A prosthetic foot is aligned under the shin tube by a standard pyramid joint. This part is the joint's male half, on top of the ankle housing.

Heights are from the housing's top face.
- Above: a receiver with a 27 mm bore. Its spherical seat, 22 mm radius centred at -10 mm, reaches out to 15.7 mm from the axis. It tilts 7 degrees each way.
- Four M8 set screws press on four flanks at 16 mm height. The flanks lean 14 degrees, widening to 16.5 mm across at 20.5 mm, the top.
- Below: a bore 20 mm wide and 6.5 mm deep; an M10 screw from underneath that reaches to +3 mm; a 3 mm dowel, 13.5 mm to the left, standing 2 mm high.
- Load: 150 N m from the forefoot, at every step.
- Wet shoes; 1,500 a year.

The set screws press hard on the flanks while every step pulls at the neck below them. That asks for a hard, tough, rust-resistant steel: 420 stainless, hardened and then tempered at about 300 °C, which leaves about 48 HRC. Tempering it down to 42 HRC would take some 530 °C, and at that heat this steel turns brittle and rusts sooner.

When the receiver tilts by 7 degrees, its seat reaches 17.4 mm from the axis. A dome 36 mm across still supports it fully.

The undercut flanks leave a neck 11.3 mm square, with 1.2 mm fillets at its root. I keep that neck solid: the M10 hole ends about half a millimetre below it, and the screw still has 9 mm of thread.

A spigot of 19.88 mm, 6 mm long, centres the part and takes side load off the screw. The dowel enters a 3.2 mm hole and stops the foot from turning about that one screw.

Dome and spigot are turned together, and a dovetail cutter then mills the flanks.

The part in FreeCAD (millimetres):

```python
"""Foot pyramid. z = 0 lies 2 mm above the housing's top face; Y points to the left."""

import math
import FreeCAD as App
import Part
from FreeCAD import Vector

Z = Vector(0, 0, 1)
PITCH = {1.6: 0.35, 2: 0.4, 3: 0.5, 4: 0.7, 5: 0.8, 6: 1, 8: 1.25, 10: 1.5}
DRILL_POINT = 140


def tan(angle):
    return math.tan(math.radians(angle))


def leg(hypotenuse, other):
    return math.sqrt(hypotenuse**2 - other**2)


DOME_R, DOME_D, DOME_RIM = 22, 34, 2
DOME_Z = DOME_RIM - leg(DOME_R, DOME_D / 2)
PYRAMID_H, PYRAMID_W, PYRAMID_D, PYRAMID_SLANT = 18.5, 16.5, 18.4, 14
NECK_Z = DOME_Z + leg(DOME_R, PYRAMID_D / 2)
NECK_HALF, NECK_FILLET = PYRAMID_W / 2 - (PYRAMID_H - NECK_Z) * tan(PYRAMID_SLANT), 1.2
SPIGOT_D, SPIGOT_PLAY = 20, 0.12
DOWEL_D = 3
DOWEL_Y = 13.5
DOWEL_IN = 2
FOOT_DOME_D, FOOT_DOME_RIM, FOOT_SPIGOT_L = 36, 2, 6
PYRAMID_TOP = [(PYRAMID_D / 2, NECK_Z), (PYRAMID_D / 2, PYRAMID_H - 1), (PYRAMID_D / 2 - 1, PYRAMID_H)]
FOOT_SPIGOT_Z = -FOOT_DOME_RIM - FOOT_SPIGOT_L
FOOT_PYRAMID_OUT = [(SPIGOT_D / 2 - 0.5, FOOT_SPIGOT_Z), ((SPIGOT_D - SPIGOT_PLAY) / 2, FOOT_SPIGOT_Z + 0.5),
                    ((SPIGOT_D - SPIGOT_PLAY) / 2, -FOOT_DOME_RIM), (FOOT_DOME_D / 2, -FOOT_DOME_RIM),
                    (FOOT_DOME_D / 2, DOME_Z + leg(DOME_R, FOOT_DOME_D / 2))]


def outline(corners):
    points = [Vector(x, 0, z) for x, z in corners]
    return Part.makePolygon(points)


def half_section():
    """What is revolved about Z."""
    sides = outline([*PYRAMID_TOP, (0, PYRAMID_H), (0, FOOT_SPIGOT_Z), *FOOT_PYRAMID_OUT])
    start, end = FOOT_PYRAMID_OUT[-1], PYRAMID_TOP[0]
    middle = (start[0] + end[0]) / 2
    dome = Part.Arc(Vector(start[0], 0, start[1]),
                    Vector(middle, 0, DOME_Z + leg(DOME_R, middle)),
                    Vector(end[0], 0, end[1]))
    return Part.Face(Part.Wire([*sides.Edges, dome.toShape()]))


def drilling(at, d, depth, flat=False, thread=0, thread_depth=0):
    mouth = [(thread / 2, 0), (thread / 2, thread_depth), (d / 2, thread_depth)] if thread else [(d / 2, 0)]
    point = 0 if flat else d / 2 / tan(DRILL_POINT / 2)
    shape = outline([(0, 0), *mouth, (d / 2, depth), (0, depth + point), (0, 0)])
    return Part.Face(shape).revolve(Vector(0, 0, 0), Z, 360).translated(at)


def tapped(at, thread, thread_depth, run_out=2):
    pitch = PITCH[thread]
    return drilling(at, round(thread - pitch, 2), thread_depth + run_out * pitch, thread=thread, thread_depth=thread_depth)


def pyramid_flanks():
    profile = outline([(NECK_HALF, NECK_Z), (PYRAMID_D, NECK_Z), (PYRAMID_D, PYRAMID_H), (PYRAMID_W / 2, PYRAMID_H),
                       (NECK_HALF, NECK_Z)])
    flank = Part.Face(profile).extrude(Vector(0, 2 * PYRAMID_D, 0)).translated(Vector(0, -PYRAMID_D, 0))
    neck = [e for e in flank.Edges if abs(e.CenterOfMass.x - NECK_HALF) < 1e-4]
    flank = flank.makeFillet(NECK_FILLET, neck)
    return [flank.rotated(Vector(0, 0, 0), Z, 90 * k) for k in range(4)]


FOOT_PYRAMID_HOLES = [tapped(Vector(0, 0, FOOT_SPIGOT_Z), 10, 11.5, run_out=1.6),
                      drilling(Vector(0, DOWEL_Y, -FOOT_DOME_RIM), DOWEL_D + 0.2, DOWEL_IN + 0.4, flat=True)]

pyramid = half_section().revolve(Vector(0, 0, 0), Z, 360)
for tool in [*pyramid_flanks(), *FOOT_PYRAMID_HOLES]:
    pyramid = pyramid.cut(tool)

result = pyramid
Part.show(result)
```
